A box behind a dredging head leads slurry from slots in a curved hood to a pump. Design its right wall. Datum: x forward from the box's back plate, y from the middle, z from the top of the box's floor.

- Hood: a cylinder of 130 mm outer radius about an axis along y, at x 395, z 125. Its slots reach y 174.5.
- Back plate: its corner lies at x 0, y 125.
- Roof: its underside is at z 74.5 at x 0, and rises forward at 10 degrees.
- Arm plates begin at y 195.
- A track's inner edge runs at y 150. The track reaches forward to x 30 when fully tensioned. The box swings with the head: when that is lowered by its full 10 degrees, the track reaches x 57.
- If the slots clog at 8 m, 0.18 MPa presses inward.
- All edges are welded watertight; 60 a year.

The wall must pass outside the slots in front and inside the track behind. One bend of about 20 degrees lets it run straight past the slots and then turn in to the back plate.

In front its outer face runs straight at y 190: 5 mm inside the arms, and with its inner face 10.5 mm outside the slots. From x 180 it turns in to y 125. At the track's foremost point it then lies at y 136, 14 mm clear, while the head is level. With the head fully lowered that point is at x 57, where the wall lies at y 145.5: 4.5 mm clear.

The front edge is cut to the hood's curve and the top to the roof's slope, so the welds need little filling. The wall is about 121 mm high at most. As a strip held at top and bottom, 5 mm S235 sees 0.18 x 121² / (2 x 5²) = 53 MPa. It is laser-cut and bent once.

The model, in build123d:

```python
"""Right duct wall, in the whole robot's coordinates: x runs rearward, the back plate's front face is at x = -420, and the top of the box's floor at z = 77."""

from math import acos, atan2, cos, degrees, hypot, radians, sin, sqrt, tan
from build123d import *

SHEET, BEND_R = 5, 6  # thickness of this wall, the hood and the box's floor; inside radius of the bend
PLATE = 8  # thickness of the box's roof
AUGER = (-815, 202)
HOOD_R = 130
HOOD_HALF = 270
HOOD_FLOOR = AUGER[1] - HOOD_R
DUCT = [(190, -600), (125, -420)]  # half width and x: where the walls turn in, and where they end
ROOF_AT, PUMP_TILT = (-490, 172), 10


def outline(points):
    """A face through corners (x, y) or (x, y, radius)."""
    edges, corners = [], []
    for before, here, after in zip([points[-1], *points], points, [*points[1:], points[0]]):
        p = Vector(*here[:2])
        a, b = ((Vector(*q[:2]) - p).normalized() for q in (before, after))
        r = here[2] if len(here) > 2 else 0
        half = acos(max(-1, min(1, a.dot(b)))) / 2
        corners.append((p + a * (r / tan(half)), p + (a + b).normalized() * (r / sin(half) - r), p + b * (r / tan(half))) if r else (p,))
    for this, following in zip(corners, [*corners[1:], corners[0]]):
        if len(this) == 3:
            edges.append(Edge.make_three_point_arc(*this))
        if (following[0] - this[-1]).length > 1e-6:
            edges.append(Edge.make_line(this[-1], following[0]))
    face = Face(Wire(edges))
    return face if face.normal_at().Z > 0 else -face


def folded(points, t, r):
    """The section of a bent sheet: one face runs through the points, and the metal lies to their left."""
    p = [Vector(*q) for q in points]
    left = [Vector(0, 0, 1).cross((b - a).normalized()) for a, b in zip(p, p[1:])]
    near, far = [points[0]], [tuple(p[0] + left[0] * t)[:2]]
    for q, m, n in zip(p[1:], left, left[1:]):
        inward = m.cross(n).Z > 0
        near.append((q.X, q.Y, r + t if inward else r))
        far.append((*tuple(q + (m + n) * (t / (1 + m.dot(n))))[:2], r if inward else r + t))
    return outline([*near, points[-1], tuple(p[-1] + left[-1] * t)[:2], *far[::-1]])


def at(origin, z=(0, 0, 1), x=None):
    """The place with this origin and these axes."""
    z = Vector(z).normalized()
    x = Vector(x if x is not None else (1, 0, 0) if abs(z.X) < 0.9 else (0, 1, 0))
    return Location(Plane(Vector(origin), x_dir=x - z * x.dot(z), z_dir=z))


def roof_under(x):
    return ROOF_AT[1] - PLATE / cos(radians(PUMP_TILT)) - (x - ROOF_AT[0]) * tan(radians(PUMP_TILT))


DUCT_FRONT = AUGER[0] + sqrt(HOOD_R**2 - (HOOD_R - SHEET) ** 2)
DUCT_TURN = degrees(atan2(DUCT[0][0] - DUCT[1][0], DUCT[1][1] - DUCT[0][1]))


def make_left_duct_wall():
    (wide, knee), (narrow, end) = DUCT
    zone = (BEND_R + SHEET) * tan(radians(DUCT_TURN / 2))
    slant = at((knee, -wide, 0), (sin(radians(DUCT_TURN)), -cos(radians(DUCT_TURN)), 0), (cos(radians(DUCT_TURN)), sin(radians(DUCT_TURN)), 0))
    length, top = hypot(end - knee, wide - narrow), roof_under(knee + zone)
    with BuildPart() as p:
        extrude(Plane.XY.offset(HOOD_FLOOR + SHEET) * folded([(DUCT_FRONT + 12, -wide), (knee, -wide), (end, -narrow)], SHEET, BEND_R), amount=160)
        with BuildSketch(Plane.XZ):
            add(outline([(AUGER[0], roof_under(AUGER[0])), (knee - zone, roof_under(knee - zone)), (knee - zone, top), (end + 9, top), (end + 9, 300), (AUGER[0], 300)]))
            with Locations(AUGER):
                Circle(HOOD_R)
        extrude(amount=HOOD_HALF, mode=Mode.SUBTRACT)
        with BuildSketch(Plane(slant)):
            add(outline([(zone, top), (length + 1, roof_under(end + cos(radians(DUCT_TURN)))), (length + 1, top + 1), (zone, top + 1)]))
        extrude(amount=-SHEET, mode=Mode.SUBTRACT)
    return p.part


with BuildPart() as p:
    add(mirror(make_left_duct_wall(), Plane.XZ, mode=Mode.PRIVATE))

result = p.part
```
